A hanging camera head carries its roll drive on a hollow arm, split along its centre plane. Design one half. Datum: y back from the pan axis, z up from the roll axis, x from the split.

- Top: the hub's rear face is at y 104, z 320 to 392, x up to 46. Its socket is 44 mm deep, 48 high from z 320 and 36.1 wide in x. M6 screws come down at x 25, y 77 and 95.
- Foot: the drive's tenon fills x 0 to 24, y 290 to 358, z 102 to 130. At z 116, 8 mm pins cross it at y 299 and 339, and M6 screws at y 312 and 326.
- The pins pass 135 N m, shared by both halves.
- Keep 330 mm round y −84, z 0 free for the camera.
- Three 3 mm leads run inside to the drive, and a fourth to an M16x1 switch at y 130, z 351.
- Outdoors; 30 a year.

Split on its centre plane, the arm becomes an open tray that a cutter reaches from one side, so I mill it from 6061-T6 without a casting pattern.

The back follows a 380 mm radius and the inside one of 310 mm, which stays over 370 mm from the camera's centre. The arm deepens from 72 mm at the hub to 91 mm at the foot. Walls are 3 mm. Closed, that box has a section modulus near 30,000 mm³ at the foot, so 135 N m gives about 4.5 MPa.

Three 12 mm ribs tie the walls together, carry the M4 threads that close the arm, and have gaps for the leads. Two have 4 mm dowel holes. The bays' corners are 6.5 mm for a stout cutter in 43 mm of depth.

At the foot, solid metal surrounds the tenon's pocket. The pins are pressed 11 mm deep: 135 N m over 40 mm is 3.4 kN, half of it here, or 19 MPa. The tongue's M6 threads are 16 mm deep.

CAD program (CadQuery, mm):

```python
"""Near arm half, lying on its split: z here is the brief's x. The origin is the hub's top rear edge, at the brief's y 104 and z 392, and the brief's y points 45 degrees from x toward y.
The heights below, such as AXIS_Z and PAN_Z, count from 126 under the roll axis, but TENON_TOP and TENON_SCREW_Y from the axis itself."""

import math
import cadquery as cq

AXIS_Z = 126  # height of the roll and tilt axes
PAN_Z = 521
ROLL_Y = 282
PITCH = {2.5: 0.45, 3: 0.5, 4: 0.7, 5: 0.8, 6: 1, 16: 2}
DOWEL_PRESS = {4: 3.98, 6: 5.98, 8: 7.98}
FLANGE_T = 3
BACK = 76
STEM_W = 48
TENON_FRONT, TENON_TOP, TENON_PLAY, TENON_SCREW_Y, TENON_SCREW_Z, TENON_DOWEL_Z = 8, 130, 0.2, 116, (30, 44), (17, 57)  # two dowels carry the overhang's moment
ARM_W = 92
HUB_H = 72
HUB_Y = 104
HUB_GATE_W = 28
TONGUE_W, TONGUE_L, TONGUE_H, TONGUE_WAY_H = 72, 36, 48, 36
TONGUE_SCREW_X = 25
TONGUE_SCREW_Y = (77, 95)
ARM_INNER_R, ARM_OUTER_R, FOOT_Y0, FOOT_Y1, FOOT_Z, FOOT_EDGE, ARM_EDGE = 310, 380, 280, 371, 236, 8, 1.5
ARM_WALL, RIB_T, RIB_ANGLES, RIB_WAY_R, RIB_WAY_W, ARM_BAY_R = 3, 12, (60, 44, 28), 342, 22, 6.5
RIB_SCREW_R, RIB_INNER_SCREW_R, RIB_DOWEL_R = 370, (318, 311, 305), 359.5
RIB_DOWEL_L, TENON_DOWEL_L = 12, 70
ARM_LIP = 1.5  # a round inside corner under the tongue
ARM_TURN = 45  # the halves lie with their chord along x
SWITCH_AT, SWITCH_M = (130, 477), 16


def polar(r, angle):
    return r * math.cos(math.radians(angle)), r * math.sin(math.radians(angle))


def oblong(x0, x1, y0, y1, height):
    """A block standing on the split."""
    return cq.Workplane("XY").box(x1 - x0, y1 - y0, height, centered=False).translate((x0, y0, 0))


def drill(body, plane, places, d, depth):
    """Holes from a plane whose normal points into the work."""
    return body.cut(cq.Workplane(plane).pushPoints(places).circle(d / 2).extrude(depth))


def tap(body, plane, places, m, depth):
    """A blind thread, its core hole three pitches deeper."""
    body = drill(body, plane, places, m, depth)
    return drill(body, plane, places, round(m - PITCH[m] + 0.01, 1), depth + 3 * PITCH[m])


HUB_Z = PAN_Z - FLANGE_T
TENON_SCREWS, TENON_DOWELS = ([(ROLL_Y + z, AXIS_Z + TENON_SCREW_Y) for z in row] for row in (TENON_SCREW_Z, TENON_DOWEL_Z))


def arc_centre(start, end, radius):
    """Of the arc that runs clockwise from start to end."""
    a, b = cq.Vector(*start), cq.Vector(*end)
    chord = b - a
    return (a + b) * 0.5 + chord.normalized().cross(cq.Vector(0, 0, 1)) * math.sqrt(radius**2 - chord.Length**2 / 4)


OUTER_CENTRE = arc_centre((HUB_Y, HUB_Z), (FOOT_Y1, FOOT_Z), ARM_OUTER_R)
INNER_CENTRE = arc_centre((HUB_Y + ARM_LIP, HUB_Z - HUB_H), (FOOT_Y0, FOOT_Z), ARM_INNER_R)


def on_rib(r, angle):
    x, y = polar(r, angle)
    return OUTER_CENTRE.x + x, OUTER_CENTRE.y + y


def rib_block(angle, length, width, height):
    """A block along a rib, centred on its way."""
    plane = cq.Plane(origin=(*on_rib(RIB_WAY_R, angle), 0), xDir=(*polar(1, angle), 0), normal=(0, 0, 1))
    return cq.Workplane(plane).rect(length, width).extrude(height)


RIB_SCREWS = [on_rib(r, a) for a, inner in zip(RIB_ANGLES, RIB_INNER_SCREW_R) for r in (inner, RIB_SCREW_R)]
RIB_DOWELS = [on_rib(RIB_DOWEL_R, a) for a in RIB_ANGLES[::2]]


def arm_shell():
    """Half of the curved box arm, open at z = 0, with its ribs, its tongue and the socket for the roll housing's tenon.
    x and y are the head's y and z."""
    half, low, sole = ARM_W / 2, HUB_Z - HUB_H, FOOT_Z - FOOT_EDGE
    outer_mid = OUTER_CENTRE + cq.Vector(*polar(ARM_OUTER_R, 45))
    inner_mid = INNER_CENTRE + cq.Vector(*polar(ARM_INNER_R, 45))
    arm = (
        cq.Workplane("XY")
        .moveTo(HUB_Y, HUB_Z)
        .threePointArc((outer_mid.x, outer_mid.y), (FOOT_Y1, FOOT_Z))
        .lineTo(FOOT_Y1 - FOOT_EDGE, sole)
        .lineTo(FOOT_Y0 + FOOT_EDGE, sole)
        .lineTo(FOOT_Y0, FOOT_Z)
        .threePointArc((inner_mid.x, inner_mid.y), (HUB_Y + ARM_LIP, low))
        .lineTo(HUB_Y, low)
        .close()
        .extrude(half)
        .edges(cq.selectors.NearestToPointSelector((HUB_Y + ARM_LIP, low, half / 2)))
        .fillet(ARM_BAY_R)
    )

    for centre, radius, out in ((OUTER_CENTRE, ARM_OUTER_R, 1), (INNER_CENTRE, ARM_INNER_R, -1)):
        edge = (
            cq.Workplane("XZ", origin=centre.toTuple())
            .polyline([
                (radius - out * 2 * ARM_EDGE, half + ARM_EDGE),
                (radius + out * ARM_EDGE, half + ARM_EDGE),
                (radius + out * ARM_EDGE, half - 2 * ARM_EDGE),
            ])
            .close()
            .revolve(360, (0, 0, 0), (0, 1, 0))
        )
        arm = arm.cut(edge)
    foot_edge = (
        cq.Workplane("YZ")
        .polyline([(sole - 1, half - FOOT_EDGE - 1), (FOOT_Z + 1, half + 1), (sole - 1, half + 1)])
        .close()
        .extrude(2 * FOOT_Y1)
    )
    arm = arm.cut(foot_edge)
    arm = arm.union(oblong(HUB_Y - TONGUE_L, HUB_Y, low, low + TONGUE_H, TONGUE_W / 2))

    depth = half - ARM_WALL
    bay_x, bay_y = HUB_Y + 2 * ARM_WALL, AXIS_Z + TENON_TOP + ARM_WALL
    bays = (
        cq.Workplane("XY", origin=OUTER_CENTRE.toTuple())
        .circle(ARM_OUTER_R - ARM_WALL)
        .extrude(depth)
        .cut(cq.Workplane("XY", origin=INNER_CENTRE.toTuple()).circle(ARM_INNER_R + ARM_WALL).extrude(depth))
        .intersect(oblong(bay_x, bay_x + ARM_OUTER_R, bay_y, bay_y + ARM_OUTER_R, depth))
    )
    for angle in RIB_ANGLES:
        bays = bays.cut(rib_block(angle, 2 * HUB_H, RIB_T, depth))
    arm = arm.cut(bays.edges("|Z").fillet(ARM_BAY_R))

    for angle in RIB_ANGLES:
        arm = arm.cut(rib_block(angle, RIB_WAY_W, 2 * RIB_T, HUB_GATE_W / 2))
    way_x, way_y, way_h = HUB_Y - TONGUE_L / 2, low + TONGUE_H / 2 + 3, TONGUE_WAY_H - 6
    arm = arm.cut(oblong(way_x - TONGUE_L, way_x + TONGUE_L, way_y - way_h / 2, way_y + way_h / 2, HUB_GATE_W / 2))

    socket = oblong(ROLL_Y + TENON_FRONT - TENON_PLAY, ROLL_Y + BACK + TENON_PLAY, sole - 20, AXIS_Z + TENON_TOP + 12, STEM_W / 2)
    arm = arm.cut(socket.edges("|Z").fillet(6.5))
    tongue_top = cq.Plane.named("XZ", origin=(0, low + TONGUE_H, 0))
    return tap(arm, tongue_top, [(y, TONGUE_SCREW_X) for y in TONGUE_SCREW_Y], 6, 16)


split = cq.Plane.named("XY")
socket_floor = cq.Plane.named("XY", origin=(0, 0, STEM_W / 2))
wall = cq.Plane.named("XY", origin=(0, 0, ARM_W / 2 - ARM_WALL))

arm = arm_shell()
arm = tap(arm, split, RIB_SCREWS, 4, 11)
arm = tap(arm, socket_floor, TENON_SCREWS, 6, 12)
arm = drill(arm, split, RIB_DOWELS, DOWEL_PRESS[4], RIB_DOWEL_L / 2)
arm = drill(arm, socket_floor, TENON_DOWELS, DOWEL_PRESS[8], (TENON_DOWEL_L - STEM_W) / 2)
arm = drill(arm, wall, [SWITCH_AT], SWITCH_M, ARM_WALL)  # M16x1

result = arm.translate((-HUB_Y, -HUB_Z, 0)).rotate((0, 0, 0), (0, 0, 1), ARM_TURN)
```
